A robot's front axle rocks 3° each way about a lengthwise pin, and this block joins the axle beam to that pin. With the beam's flat top as z = 0, the 9.95 mm pin lies at z = 19. It runs in two plain bushes, 12 mm outside and 10 mm long, each with an 18 mm flange 1 mm thick that bears on a cheek; the cheeks are 48 mm apart. The beam is 65 mm wide along the pin and 12 mm thick, and has 5.5 mm holes on a 30 mm (along the pin) by 26 mm pattern. A deck lies at z = 35; the head of an M6 button screw, 10.5 mm across and 3.3 mm high, hangs under it, over the pin and 18 mm ahead of the block's middle. The block carries 300 N downwards, shock included; turning on the spot adds 120 N sideways and a 20.6 N m moment about the vertical. Twenty a year, used dry indoors.

The two bushes should sit as far apart as the cheeks allow, because the 20.6 N m moment loads them as a couple. I make the block 45.8 mm long. With both flanges that is 47.8 mm, which leaves 0.2 mm of end play.

The bush middles are then 37.8 mm apart, so the worse one takes 60 + 20,600 / 37.8 = 605 N sideways and 150 N downwards, together 623 N. Over 10 x 9.95 mm that is 6.3 MPa, light for a plain plastic bush.

The section is plain 40 x 30 mm 6061 flat bar, sawn and faced to length. One 12 mm bore is reamed right through, so both bushes line up, and its mouths are chamfered 0.5 mm for pressing them in. Four M5 threads enter from below, two on each side of the bore and at least 13 − 6 − 2.5 = 4.5 mm clear of it. The top ends at 30 mm, and its corners stay clear of the deck when the axle rocks. The tightest place is under the M6 head, which ends at 35 − 3.3 = 31.7 mm: 1.7 mm of room with the axle level, and at least 1.4 mm at 3°.

CAD program (build123d, mm):

```python
"""Pivot block."""

import math
from build123d import *

PITCH = {3: 0.5, 4: 0.7, 5: 0.8, 6: 1.0}
DRILL_POINT = 140
UP = (0, 0, 1)
AFT = (-1, 0, 0)
SIDES = (-1, 1)
BEAM_T = 12
BEAM_Z = 76
PIVOT_SCREW_PITCH = (30, 26)
PIVOT_Z = 107
PIVOT_L = 45.8
PIVOT_W = 40
PIVOT_H = 30
BUSH_D = 12
RAIL_Z = BEAM_Z + BEAM_T
BASE = (Align.CENTER, Align.CENTER, Align.MIN)


def corners(pitch):
    return [(a * pitch[0] / 2, b * pitch[1] / 2) for a in SIDES for b in SIDES]


def on_z(z, points):
    return [(x, y, z) for x, y in points]


def drilled(d, depth, along, points, **more):
    """Holes that start at the points and run along a direction."""
    return dict(d=d, depth=depth, along=along, points=list(points), **more)


def tapped(m, length, along, points, through=False):
    """Tapped holes; a blind one is drilled three pitches deeper than its thread."""
    return drilled(m - PITCH[m], length if through else length + math.ceil(3 * PITCH[m]), along, points, tap=m, length=length, blind=not through)


def cut_holes(*patterns):
    for holes in patterns:
        mouths = [Plane(origin=p, z_dir=holes["along"]) for p in holes["points"]]
        with Locations(*mouths):
            Cylinder(holes["d"] / 2, holes["depth"], align=BASE, mode=Mode.SUBTRACT)
            if "tap" in holes:
                Cylinder(holes["tap"] / 2, holes["length"], align=BASE, mode=Mode.SUBTRACT)
        if holes.get("blind"):
            with Locations(*[mouth.offset(holes["depth"]) for mouth in mouths]):
                Cone(holes["d"] / 2, 0, holes["d"] / 2 / math.tan(math.radians(DRILL_POINT / 2)), align=BASE, mode=Mode.SUBTRACT)


BEAM_PIVOT_SCREWS = corners(PIVOT_SCREW_PITCH)
PIVOT_HOLES = [
    drilled(BUSH_D, PIVOT_L, AFT, [(PIVOT_L / 2, 0, PIVOT_Z - RAIL_Z)], ream=True),
    tapped(5, 10, UP, on_z(0, BEAM_PIVOT_SCREWS))]

with BuildPart() as block:
    Box(PIVOT_L, PIVOT_W, PIVOT_H, align=BASE)
    cut_holes(*PIVOT_HOLES)
    chamfer(block.edges().filter_by(GeomType.CIRCLE).filter_by(lambda e: abs(e.radius - BUSH_D / 2) < 0.01), 0.5)

result = block.part
```
